This wheel drives the last pinion of a servo's gear train. Heights are from the top face of the output wheel, which turns just below.

1. It is driven by a pinion with 12 teeth, module 0.4, 20°, shift +0.35, on an axis 9.6 mm away. That pinion's teeth reach from 0 to 3.5 mm.
2. It is fixed to a steel pinion with 12 teeth, module 0.5, 20°, shift +0.35. The pinion's upper end is turned down to 6.3 mm across, from 0.4 to 3.55 mm, with a shoulder below.
3. The cover is at 3.7 mm. The output's collar comes within 7.6 mm of the wheel's axis.
4. The tooth force is 64 N at stall and a third of that in lasting use, in both directions.
5. It runs greased at up to 371 rpm. Make 20,000 a year.

The spacing and module fix 36 teeth: 2 × 9.6 / 0.4 = 48, less the driver's 12. A shift of −0.35 balances the driver's. The tips then reach 7.46 mm from the axis and clear the output's collar by 0.14 mm.

The face is 3.0 mm wide, from the pinion's shoulder at 0.4 mm to 0.3 mm below the cover. It uses nearly all the height there is. At stall the roots see 64 / (3.0 × 0.4) × 3.6 for tooth form, or about 190 MPa. 7075-T6 carries that at a third of steel's weight, and hard anodising protects the flanks.

The blank is turned, broached and hobbed. Its hole takes the 12 turned-down teeth of the steel pinion, 0.04 mm tight across their tips once anodised. The flanks lock the two together, so the torque doesn't depend on the press. More than 3 mm of solid metal remains between this hole and the tooth roots.

The hole's slots follow the curve of the pinion's teeth. Straight flanks would be too tight where the teeth bulge: 2.82 mm from the axis the teeth are 0.93 mm thick, but such slots would be only 0.84 mm wide, so pressing would shave the aluminium. The coating narrows the slots by about 0.025 mm, so they are cut that much wider than the teeth, to 0.95 mm there. It closes the hole across the tips by as much, so the hole is cut only 0.015 mm tight there, which becomes 0.04 mm.

The part in build123d (millimetres):

```python
"""Third wheel. Its origin lies on the axis in its underside, 0.4 mm above the output wheel's top face."""

import math
from collections import namedtuple
from build123d import *

LEAD_IN = 0.2
Gear = namedtuple("Gear", "module teeth shift backlash angle", defaults=[20])
SHIFT = 0.35
THIRD_WHEEL = Gear(0.4, 36, -SHIFT, 0.03)
THIRD_PINION = Gear(0.5, 12, SHIFT, 0.01)


def tip_d(gear):
    return gear.module * (gear.teeth + 2 + 2 * gear.shift)


def root_d(gear):
    return gear.module * (gear.teeth - 2.5 + 2 * gear.shift)


Compound_gear = namedtuple("Compound_gear", "pinion wheel z length stub_d stub bore hole wheel_z face")
THIRD = Compound_gear(THIRD_PINION, THIRD_WHEEL, 25.65, 6.8, 6.3, (3.65, 6.8), 2.02, 5.2, 29.3, 3.0)
HAT_D, HAT_BORE, HAT_H, HAT_DEPTH = 10.2, 8.2, 5.25, 3.7  # only for a wheel with a hat; this one has none
STUB_PRESS = 0.04
COATING = 0.0125  # hard anodising grows each face by this, so the hole is cut larger
UP = (Align.CENTER, Align.CENTER, Align.MIN)


def level(z):
    return Plane.XY.offset(z)


def polar(radius, degrees):
    return radius * math.cos(math.radians(degrees)), radius * math.sin(math.radians(degrees))


def half_tooth(gear, radius):
    """Half the angle that a tooth spans at this radius, in degrees."""
    angle = math.radians(gear.angle)
    pitch_r = gear.module * gear.teeth / 2
    base_r = pitch_r * math.cos(angle)
    thickness = gear.module * (math.pi / 2 + 2 * gear.shift * math.tan(angle)) - gear.backlash
    roll = math.acos(min(1, base_r / radius))
    return math.degrees(thickness / (2 * pitch_r) + math.tan(angle) - angle - math.tan(roll) + roll)


def teeth(gear, z=0):
    """An involute gear's outline, with a tooth on +X."""
    root, tip, step = root_d(gear) / 2, tip_d(gear) / 2, 360 / gear.teeth
    start = max(root, gear.module * gear.teeth / 2 * math.cos(math.radians(gear.angle)))
    flank = [(r, half_tooth(gear, r)) for r in (start, (start + tip) / 2, tip)]
    foot = flank[0][1]
    with BuildSketch(level(z)) as plan:
        with BuildLine():
            for middle in (k * step for k in range(gear.teeth)):
                for side in (-1, 1):
                    ThreePointArc(*[polar(r, middle + side * half) for r, half in flank])
                    if start > root:
                        Line(polar(root, middle + side * foot), polar(start, middle + side * foot))
                ThreePointArc(*[polar(tip, middle + side * flank[-1][1]) for side in (-1, 0, 1)])
                ThreePointArc(*[polar(root, middle + turn) for turn in (foot, step / 2, step - foot)])
        make_face()
    return plan.sketch


def half_pitch(gear):
    return 180 / gear.teeth


def stub_hole(compound):
    """Corners of the wheel's broached hole. It grips the pinion's stub on its tips and keys its flanks."""
    inner, outer = compound.hole / 2, (compound.stub_d - STUB_PRESS) / 2 + COATING
    base = compound.pinion.module * compound.pinion.teeth / 2 * math.cos(math.radians(compound.pinion.angle))
    room = math.degrees(COATING / base)
    # each flank is straight up to the base circle, then follows the involute
    flank = [inner, *[base + (outer - base) * k / 4 for k in range(5)]]
    run = [*[(r, -1) for r in flank], (outer, 0), *[(r, 1) for r in reversed(flank)]]
    return [polar(r, 360 * k / compound.pinion.teeth - half_pitch(compound.wheel) + side * (half_tooth(compound.pinion, r) + room))
            for k in range(compound.pinion.teeth) for r, side in run]


compound = THIRD
hat = False

with BuildPart() as wheel:
    extrude(teeth(compound.wheel), amount=compound.face)
    if hat:
        Cylinder(HAT_D / 2, HAT_H, align=UP)
        chamfer(wheel.faces().sort_by(Axis.Z)[-1].edges(), LEAD_IN)
        Cylinder(HAT_BORE / 2, HAT_DEPTH, align=UP, mode=Mode.SUBTRACT)
    with BuildSketch():
        Polygon(*stub_hole(compound), align=None)
    extrude(amount=HAT_H, mode=Mode.SUBTRACT)

result = wheel.part
```
